Each end of a cylinder's polyurethane sealing band is gripped by its two thin ribs, one from each side. This part does the gripping on one side. Measurements in mm start at the barrel's end face, the slot's centre plane and the bore's axis.

- Rib: 1 thick, from 35.5 to 39 out from the axis. Its inner face is 3.8 from the centre plane at the root; until it is pressed upright, the rib leans out by 0.6 toward its tip.
- Behind the rib stands a metal anchor. Its tongue, 3.8 from the centre plane, backs the rib from 35.5 to 39.2 out. Its flank, 4.6 from the centre plane, runs from 39.2 to 48.3 out.
- An M4 screw crosses the anchor 6 beyond the end face and 42 out.
- The band may pull toward the barrel with 50 N; that force must reach the barrel's end face.
- The outer strip's ribs begin 48.5 out. The cap leaves 14 beyond the end face and 17 to each side.
- 1,600 a year.

A flat plate does the whole job. I laser cut it from 3 mm class S235, then tumble and blacken it.

It seats on the anchor's flank, 4.6 mm from the centre plane. The rib's outer root stands at 4.8 mm, so the plate squeezes the 1 mm rib by 0.2 mm and then stops on metal. The screw cannot crush the band.

The plate is 12 mm along the slot, with its hole in the middle of that length. One edge therefore lies on the barrel's end face and passes the band's pull straight into it. Across, it covers 35.6 to 48 mm from the axis: all but 0.1 mm of the rib, with 0.5 mm left to the outer strip's ribs. The 4.5 mm hole gives the M4 screw room for the edge to find its seat. Corners are rounded to 1 mm.

The model, in build123d:

```python
"""Band clamp. Presses one rib of the sealing band against the anchor, and bears on the barrel's end.

The origin is the screw hole's centre, 6 beyond the barrel's end face and 42 out from the bore's axis.
x points away from the barrel, y out from the axis, and z through the plate's thickness.
"""

from build123d import *

CLEAR = {2: 2.4, 3: 3.4, 4: 4.5, 6: 6.6, 8: 9}  # ISO 273 medium
BAND_OVER = 12  # past each end of the barrel
ANCHOR_SCREW_X = 6
ANCHOR_SCREW_R = 42
CLAMP_T = 3.04
CLAMP_R = (35.6, 48)


def span(u0, u1, v0, v1, radius=0):
    """A rectangle between two pairs of limits."""
    with BuildSketch() as sketch:
        with Locations(((u0 + u1) / 2, (v0 + v1) / 2)):
            if radius:
                RectangleRounded(abs(u1 - u0), abs(v1 - v0), radius)
            else:
                Rectangle(abs(u1 - u0), abs(v1 - v0))
    return sketch.sketch


def band_clamp_outline():
    with BuildSketch() as plate:
        add(span(-ANCHOR_SCREW_X, BAND_OVER - ANCHOR_SCREW_X, CLAMP_R[0] - ANCHOR_SCREW_R, CLAMP_R[1] - ANCHOR_SCREW_R, 1))
        Circle(CLEAR[4] / 2, mode=Mode.SUBTRACT)
    return plate.sketch


with BuildPart() as clamp:
    with BuildSketch():
        add(band_clamp_outline())
    extrude(amount=CLAMP_T)

result = clamp.part
```
